- Front cover of the column of a massage robot cart. It must come off for service.
- Datum: floor, middle of the base; x forward.
- Foot: over a base skirt that ends at z = 269.5, 446 mm wide, its front at x = 238.
- Top: under a cover edge that falls forward, from z = 1,044 at x = 82 to z = 983 at x = 187. That upper cover is lifted before this one comes off.
- A rear cover meets it along the flanks.
- Twelve threaded M4 ears face forward, at (x, ±y, z): (57, 139, 1004), (-23, 115, 841), (-50, 109, 654), (-50, 124, 510), (-28, 137, 435), (50, 190, 293).
- The couch end needs all beyond x = 90 free, from z = 600 to 720.
- A service door, 100 mm wide, spans z = 472 to 546.
- On the left flank at x = -24, a button body (z = 716) and a cord (z = 693) pass through.
- Wiped daily; 300 a year.

The cover is about 775 mm tall and doubly curved, and 300 a year will not repay an injection mould of that size. I vacuum form it from ABS to a mean wall of 3.2 mm, and paint it. The sheet thins as it is drawn: at the waist some 430 mm of skin comes from a width of 256 mm, so the sheet must start at about 3.2 × 430 / 256 = 5.4 mm.

The skin starts wide on the skirt, draws back to x = 75 to 80 at couch height, and swells again under the arm. The seam follows that curve in two arcs, with its rearmost point at the waist. The flanks open toward it by 3°, so the shell leaves its tool in one pull.

All twelve screw openings are 8.7 mm holes along x. They pass a 7 mm M4 head, and a driver reaches every one from the front. Blocks bonded behind the skin can then carry the screw seats, because a formed sheet has no bosses.

The door opening has 8 mm corners. Holes of 20 and 10 mm on the flank pass the button's body and the cord.

The part in CadQuery (millimetres):

```python
"""Front shell."""

import math
import cadquery as cq

FOOT_X, FOOT_Z, TILT = 106, 1069, 30  # a point on the axis of the arm's base joint, and how far that axis leans forward
COLUMN_ROWS = [(240, -255, 59, 270, 236, 2.45, 2.8), (270, -253, 36, 236, 222, 2.45, 2.7), (330, -250, -2, 184, 196, 2.4, 2.4), (420, -243, -39, 130, 166, 2.3, 2.1),
               (510, -234, -60, 94, 145, 2.2, 2.1), (630, -220, -70, 75, 128, 2.2, 2.1), (720, -206, -64, 80, 123, 2.2, 2.1), (840, -181, -38, 109, 129, 2.3, 2.05),
               (960, -148, 17, 171, 148, 2.3, 2.1), (1050, -124, 86, 238, 167, 2.3, 2.1), (1140, -101, 180, 320, 187, 2.3, 2.1)]
COLUMN_LEVELS = (238, 260, 282, 306, 335, 372, 420, 470, 520, 575, 630, 680, 730, 785, 840, 900, 960, 1020, 1075, 1130)
COLUMN_FOOT = 270
COLUMN_WALL = 3.2
SEAM = 0.5
SHELL_DRAFT = 3  # the shells meet at a slight ridge, so that they leave their tools
SEAM_X, SEAM_WAIST, SEAM_TOP = (36, -70, 82), 633, 1044  # the seam's x at the foot, the waist and the top
TOP_FACE, TOP_BAND, TOP_CORNER = -16, 18.5, 39  # the cover above: its face along that axis, the depth of this shell's edge under that face, and the radius at the cover's back
BACK_X, BACK_Z, BACK_LEAN, BACK_BAND = -52.5, 1096, 27.5, 14  # the sloping flat at the back of the column's top
HATCH_Z, HATCH_W, HATCH_R = (472, 546), 100, 8
HOLSTER_FACE = 153
RELEASE_BUTTON = (-24, 716)
CORD_Z = 693
POCKETS = [(1004, 139, 57), (841, 115, -23), (654, 109, -50), (510, 124, -50), (435, 137, -28), (293, 190, 50)]
POCKET_D = 8.7


def smooth(rows, x):
    """The values of the rows at x, on a curve that flows through them."""
    def rate(i, c):
        a, m, b = rows[max(i - 1, 0)], rows[i], rows[min(i + 1, len(rows) - 1)]
        if a is m or b is m:
            return (b[c] - a[c]) / (b[0] - a[0])
        return ((m[c] - a[c]) / (m[0] - a[0]) * (b[0] - m[0]) + (b[c] - m[c]) / (b[0] - m[0]) * (m[0] - a[0])) / (b[0] - a[0])
    k = max(0, min(len(rows) - 2, sum(row[0] <= x for row in rows) - 1))
    h = rows[k + 1][0] - rows[k][0]
    t = (x - rows[k][0]) / h
    return [(1 + 2 * t) * (1 - t) ** 2 * rows[k][c] + t * (1 - t) ** 2 * h * rate(k, c) + t * t * (3 - 2 * t) * rows[k + 1][c] + t * t * (t - 1) * h * rate(k + 1, c)
            for c in range(1, len(rows[0]))]


def steps(first, last, count):
    return [first + (last - first) * k / count for k in range(count + 1)]


def oval(angle, fullness):
    """A point of the unit superellipse."""
    c, s = math.cos(angle), math.sin(angle)
    r = (abs(c) ** fullness + abs(s) ** fullness) ** (-1 / fullness)
    return r * c, r * s


def inset(surface, level, angle, depth):
    """The point at that level which lies depth under a lofted surface, measured square to it."""
    if not depth:
        return surface(level, angle)
    source = level
    for _ in range(3):
        at = surface(source, angle)
        normal = (surface(source, angle + 1e-3) - surface(source, angle - 1e-3)).cross(surface(source + 0.5, angle) - surface(source - 0.5, angle)).normalized()
        source = level + depth * normal.z
    point = at - normal * depth
    return cq.Vector(point.x, point.y, level)


def circle(d, count):
    return [(d / 2 * math.cos(a), d / 2 * math.sin(a)) for a in (2 * math.pi * k / count for k in range(count))]


def shell_point(z, angle, depth=0):
    """A point of the front shell; angle runs from seam to seam and a little past."""
    def surface(z, angle):
        _, widest, front, half, _, ahead = smooth(COLUMN_ROWS, z)
        u, v = oval(angle, ahead)
        lean = math.tan(math.radians(SHELL_DRAFT)) * abs(front - widest)
        y = half * (1 if u < 0 else abs(v)) - lean * u * abs(v)
        return cq.Vector(widest + (front - widest) * u, math.copysign(1, v) * y, z)
    return inset(surface, z, angle, depth)


def shell_section(z, depth):
    past = 0.08 + 0.02 * depth
    points = [shell_point(z, a, depth) for a in steps(-math.pi / 2 - past, math.pi / 2 + past, 20)]
    curve = cq.Edge.makeSpline(points, parameters=list(range(len(points))))
    return cq.Wire.assembleEdges([curve.trim(0, 10), curve.trim(10, 20), cq.Edge.makeLine(points[-1], points[0])])


def column_half(depth=0):
    """The solid behind the front skin, reaching a little past the seam."""
    levels = (COLUMN_LEVELS[0] - depth, *COLUMN_LEVELS[1:-1], COLUMN_LEVELS[-1] + depth)
    return cq.Workplane(obj=cq.Solid.makeLoft([shell_section(z, depth) for z in levels]))


def under_top(top_depth, back_depth):
    """Everything below the column's top, at a depth under its two flats."""
    radius = TOP_CORNER - (top_depth + back_depth) / 2
    tilt, lean = math.radians(TILT), math.radians(BACK_LEAN - 90)
    top, back = cq.Vector(math.sin(tilt), 0, math.cos(tilt)), cq.Vector(math.sin(lean), 0, math.cos(lean))
    a = cq.Vector(FOOT_X, 0, FOOT_Z).dot(top) + TOP_FACE - top_depth - radius
    b = cq.Vector(BACK_X, 0, BACK_Z).dot(back) - back_depth - radius
    det = top.x * back.z - top.z * back.x
    centre = cq.Vector((a * back.z - b * top.z) / det, 0, (b * top.x - a * back.x) / det)
    start, end = centre + top * radius, centre + back * radius
    middle = centre + (top + back).normalized() * radius
    front = start + cq.Vector(top.z, 0, -top.x) * 300
    rear = end - cq.Vector(back.z, 0, -back.x) * 420
    return (
        cq.Workplane("XZ")
        .moveTo(front.x, front.z)
        .lineTo(start.x, start.z)
        .threePointArc((middle.x, middle.z), (end.x, end.z))
        .lineTo(rear.x, rear.z)
        .lineTo(-300, rear.z)
        .lineTo(-300, 200)
        .lineTo(front.x, 200)
        .close()
        .extrude(300, both=True)
    )


def seam_point(z, shift=0):
    """A point of the seam: two arcs that meet at the waist."""
    end_x, end_z = (SEAM_X[2], SEAM_TOP) if z > SEAM_WAIST else (SEAM_X[0], COLUMN_FOOT)
    radius = ((end_z - SEAM_WAIST) ** 2 + (end_x - SEAM_X[1]) ** 2) / (2 * (end_x - SEAM_X[1]))
    return SEAM_X[1] + radius - math.sqrt((radius - shift) ** 2 - (z - SEAM_WAIST) ** 2), z


def beside_seam():
    return (
        cq.Workplane("XZ")
        .moveTo(*seam_point(240, SEAM))
        .threePointArc(seam_point(400, SEAM), seam_point(SEAM_WAIST, SEAM))
        .threePointArc(seam_point(900, SEAM), seam_point(1140, SEAM))
        .lineTo(400, 1140)
        .lineTo(400, 240)
        .close()
        .extrude(300, both=True)
    )


def front_x(y, z):
    """Where the front skin lies at that y and z."""
    return min((shell_point(z, a) for a in steps(0, math.pi / 2, 90)), key=lambda p: abs(p.y - abs(y))).x


def shell_side():
    """The shell's edges as seen from the side: its seam, its top and its foot."""
    # Next to the seam the foot runs down to a toe, so that the formed sheet leaves stock for the router
    toe = COLUMN_FOOT - 0.4
    above_foot = (
        cq.Workplane("XZ")
        .polyline([(SEAM_X[0] - 2, toe), (SEAM_X[0] + 8, COLUMN_FOOT), (400, COLUMN_FOOT), (400, 1200), (-400, 1200), (-400, toe)])
        .close()
        .extrude(300, both=True)
    )
    # a nib at the waist, for the same reason as the toe
    nib = (
        cq.Workplane("XZ")
        .polyline([(SEAM_X[1] - 0.1, SEAM_WAIST), (SEAM_X[1] + 1.1, SEAM_WAIST - 14), (SEAM_X[1] + 1.1, SEAM_WAIST + 14)])
        .close()
        .extrude(300, both=True)
    )
    return beside_seam().intersect(under_top(TOP_BAND, BACK_BAND)).intersect(above_foot).union(nib)


part = column_half().cut(column_half(COLUMN_WALL)).intersect(shell_side())

# A rounded opening in the middle of the shell, seen along X
window = (
    cq.Workplane("YZ")
    .center(0, sum(HATCH_Z) / 2)
    .rect(HATCH_W, HATCH_Z[1] - HATCH_Z[0])
    .extrude(300)
    .edges("|X")
    .fillet(HATCH_R)
)
part = part.cut(window)

# The mouths of the screw pockets, all along X
for z, y, _ in POCKETS:
    rim = [front_x(y + a, z + b) for a, b in circle(POCKET_D + 2 * COLUMN_WALL + 2, 8)]
    pockets = (
        cq.Workplane("YZ", origin=(round(max(rim) + 2), 0, 0))
        .pushPoints([(y, z), (-y, z)])
        .circle(POCKET_D / 2)
        .extrude(-round(max(rim) - min(rim) + 10))
    )
    part = part.cut(pockets)

# In the left flank, along Y: for the body of the button, and for the cord
for level, d in ((RELEASE_BUTTON[1], 20), (CORD_Z, 10)):
    hole = (
        cq.Workplane("XZ", origin=(0, HOLSTER_FACE - 27, 0))
        .moveTo(RELEASE_BUTTON[0], level)
        .circle(d / 2)
        .extrude(16)
    )
    part = part.cut(hole)

result = part
```
